A soldering robot dips its hot tip into an open-topped steel box, where an air jet blows it clean. Design a lid that holds back the spatter and comes off without tools for emptying and scraping.

Datum: centre of the box's rim; x right, y to the rear, z up.
- Box: 50 mm in x, 80 mm in y, outside; walls 4 mm. The left wall has a 4.5 mm hole at y 0, z −24, free for use from outside.
- Tip: waits at (11, 0, −12), at about 380 °C. Where iron and wire needle pass the rim they span x −7 to 18.5 and y ±4.
- Air tube: fixed to the front wall. It arches over the rim between x 9 and 19 and points down at the tip. It stays in place when the lid comes off.

300 a year.

The fixed air tube decides the shape. A closed window would trap the lid under the tube, so the window is a slot open to the front, and the lid lifts straight up past it. It runs from x −12 to 20 and back to y 15, which clears needle, iron and tube by at least 1 mm.

The lid is 1.5 mm DC01, laser-cut, folded once and powder coated. A 30 mm wide tab bends down inside the left wall to the existing hole, where an M4 clinch nut in the tab takes one thumb screw from outside. The tab locates the lid, and the plate rests on the other three rims.

The plate stops 3.5 mm short of the left wall's inner face, so the narrow tab can fold without tearing the sheet beside it. That leaves a small gap on the left, the side away from the tip.

CAD program (CadQuery, mm):

```python
"""Cleaner lid. The tip dips through its window, which is open to the front so that it lifts off past the air tube.

x and y are the brief's; z starts 91 below the box's rim, so the rim is at z = 91.
"""

import cadquery as cq

SHEET = 1.5
CLEANER_W = 50
CLEANER_D = 80
CLEANER_WALL = 4
CLEANER_Z = (3, 8, 91)
THUMB_Z = 67
CLINCH = {3: (4.2, 6.3, 1.5), 4: (5.4, 7.9, 2)}  # shank, body, height


def block(x, y, z, r):
    """A rectangle with corners of radius r, extruded along z; x, y and z are (from, to)."""
    return (
        cq.Workplane("XY", origin=(sum(x) / 2, sum(y) / 2, z[0]))
        .rect(x[1] - x[0], y[1] - y[0])
        .extrude(z[1] - z[0])
        .edges("|Z")
        .fillet(r)
    )


def about(half, middle=0):
    return middle - half, middle + half


def folded(middle, t, width):
    """Sheet of thickness t, up and then right along the middle line, bent at an inside radius of t."""
    (x, bottom), (_, z), (end, _) = middle
    left, right = about(t / 2, x)
    under, top = about(t / 2, z)
    return (
        cq.Workplane("XZ", origin=(0, width / 2, 0))
        .polyline([(left, bottom), (right, bottom), (right, under), (end, under), (end, top), (left, top)])
        .close()
        .extrude(width)
        .edges(cq.selectors.NearestToPointSelector((right, 0, under)))
        .fillet(t)
        .edges(cq.selectors.NearestToPointSelector((left, 0, top)))
        .fillet(2 * t)
    )


x, z = CLEANER_WALL + SHEET / 2 - CLEANER_W / 2, CLEANER_Z[2] + SHEET / 2

lid = folded([(x, THUMB_Z - 8), (x, z), (0, z)], SHEET, 30)
lid = lid.union(block((x + 1.5 * SHEET + 0.5, CLEANER_W / 2), about(CLEANER_D / 2), about(SHEET / 2, z), 3))
lid = lid.cut(block((-12, 20), (-CLEANER_D, 15), about(SHEET, z), 6))
lid = lid.cut(
    cq.Workplane("YZ", origin=(-CLEANER_W / 2, 0, THUMB_Z))
    .circle(CLINCH[4][0] / 2)
    .extrude(CLEANER_WALL + SHEET)
)

result = lid
```
